Three screw jacks work a robot's arm: two raise it, and one moves the boom at its end. All three pull and push on this one member, which lies across the arm. Its own centre is the datum.

- Two steel side plates of the arm carry its ends. Their inner faces are 245 mm apart.
- The lifting jacks act at 78 mm to each side, with up to 2.2 kN each. Their pins lie 32 mm behind the centre line and 30 mm above it.
- The boom's jack acts in the middle with up to 4.4 kN. Its pin lies 32 mm behind and 30 mm below.
- Each jack is held by two 5 mm steel lugs, 13 mm to each side of its line, which are notched to sit against the member's rear and top faces.
- The jacks' eyes are 22 mm across and must swing freely.
- Outdoors; 25 a year.

The pins stand off the centre line, so the jacks twist the member as well as bend it. A closed section suits both. I choose square steel tube, 30 × 30 × 2, in S355, which welds directly to lugs and side plates.

Bending is greatest at the middle lugs. The boom's jack gives 2.2 kN × 109.5 mm = 241 N·m there, and the lifting jacks 2.2 kN × 44.5 mm = 98 N·m. If all pushed the same way, 339 N·m on 1.87 cm³ would make 181 MPa square to a face, about half the yield stress, and about 240 MPa at a corner if they pushed along the diagonal. The twist adds some 60 MPa of shear at most.

The flat sides also stop the lugs turning before they are welded. From each pin to the nearest corner is about 23 mm, which leaves the 11 mm radius of the eyes free.

The tube is sawn to 245 mm. Its ends are welded shut, so a 3 mm hole in the rear face lets the hot air out. Left open, the hole would let water into the bare tube outdoors, where it could lie below the hole and rust the wall from inside. So I have the hole filled with neutral-cure silicone sealant once the arm is welded, painted and dry; paint would not hold on silicone put in earlier. The model below is the tube with its hole; the lugs are parts of their own, and the sealant isn't drawn.

The part in FreeCAD (millimetres):

```python
"""Yoke beam."""

import FreeCAD as App
import Part
from FreeCAD import Vector

ARM_Y = 110
ARM_W = 25
TUBE_WALL = 2
ARM_OUT = ARM_Y + ARM_W / 2
YOKE_SIDE = 30


def rounded_bar(w, h, length, r):
    """A bar along Y, centred on the origin, with its long edges rounded."""
    bar = Part.makeBox(w, length, h, Vector(-w / 2, -length / 2, -h / 2))
    long_edges = [e for e in bar.Edges if abs(e.BoundBox.YLength - length) < 0.01]
    return bar.makeFillet(r, long_edges)


def box_tube(w, h, length, wall=TUBE_WALL, r=3):
    outer = rounded_bar(w, h, length, r)
    inner = rounded_bar(w - 2 * wall, h - 2 * wall, length, r - wall)
    return outer.cut(inner)


side = YOKE_SIDE
length = 2 * ARM_OUT

tube = box_tube(side, side, length)

# weld vent, filled with sealant after painting
vent = Part.makeCylinder(3 / 2, 2 * TUBE_WALL, Vector(-side / 2 - TUBE_WALL / 2, 40, 0), Vector(1, 0, 0))
tube = tube.cut(vent)

result = tube
Part.show(result)
```
